Each of two belt drives in a robot's forearm needs a part that holds its motor and lets a fitter tension the belt by moving the motor 2 mm either way along the forearm. From the motor's axis (x along the forearm), it lies in a recess from −39 to 47 mm in x and ±22 mm across, with 13 mm corners, over a window from −23 to 29 mm and ±21.5 mm; two M4 threads in the recess stand at x = −29 and 37. The 0.7 kg motor comes up through the window with a 40 mm square flange, a spigot 30 mm across and 2.5 mm high, and two 4.5 mm holes on a 46 mm circle at 45° to x; the belt pulls with 37 N at peak, and 4,000 parts are needed yearly.

The motor's flange fits through the window, so it can hang on the inner face of a plain plate that bridges the window's ends. I cut the plate by laser from 4 mm S235, tap it and zinc it.

At 82 by 42 mm it leaves 2 mm at each end of the recess, exactly the travel asked for, and 1 mm at each side. The two fixing holes are slots, 4.5 mm wide with 4 mm of travel. Two M4 screws at a modest 2 kN each grip 2 × 2,000 × 0.12 = 480 N, far above the belt's 37 N.

The motor's screws come from its own side, so their M4 threads are in the plate, and no nuts stand under the pulley. A 30.3 mm hole centres the spigot, whose 2.5 mm stays within the plate's thickness.

CAD program (FreeCAD, mm):

```python
"""Wrist motor plate."""

import FreeCAD as App
import Part
from FreeCAD import Vector
from math import cos, radians, sin

CLEAR = {3: 3.4, 4: 4.5, 5: 5.5, 6: 6.6, 8: 9, 10: 11, 16: 18}
CENTRE = [(0, 0)]


def polar(r, angle, centre=(0, 0)):
    return centre[0] + r * cos(radians(angle)), centre[1] + r * sin(radians(angle))


def ring(circle, count, first=0, centre=(0, 0)):
    return [polar(circle / 2, first + 360 * k / count, centre) for k in range(count)]


def oblong(u0, u1, v0, v1, r, thickness):
    plate = Part.makeBox(u1 - u0, v1 - v0, thickness, Vector(u0, v0, 0))
    corners = [e for e in plate.Edges if e.BoundBox.ZLength > thickness / 2]
    return plate.makeFillet(r, corners)


def holes(d, places, depth):
    return [Part.makeCylinder(d / 2, depth, Vector(x, y, 0)) for x, y in places]


def slots(d, places, travel, depth):
    r, half = d / 2, travel / 2
    cutters = []
    for x, y in places:
        a, b = Vector(x - half, y - r, 0), Vector(x + half, y - r, 0)
        c, e = Vector(x + half, y + r, 0), Vector(x - half, y + r, 0)
        outline = Part.Wire([
            Part.LineSegment(a, b).toShape(),
            Part.Arc(b, Vector(x + half + r, y, 0), c).toShape(),
            Part.LineSegment(c, e).toShape(),
            Part.Arc(e, Vector(x - half - r, y, 0), a).toShape(),
        ])
        cutters.append(Part.Face(outline).extrude(Vector(0, 0, depth)))
    return cutters


# Wrist motor
spigot = 30
circle = 46
screw = 4

MOTOR_PLATE_SCREWS = [(-29, 0), (37, 0)]

t = 4
piece = oblong(-37, 45, -21, 21, 12, t)
cutters = [
    *holes(spigot + 0.3, CENTRE, t),
    *slots(CLEAR[4], MOTOR_PLATE_SCREWS, 4, t),
    *holes(screw, ring(circle, 2, 45), t),
]
for cutter in cutters:
    piece = piece.cut(cutter)

result = piece
Part.show(result)
```
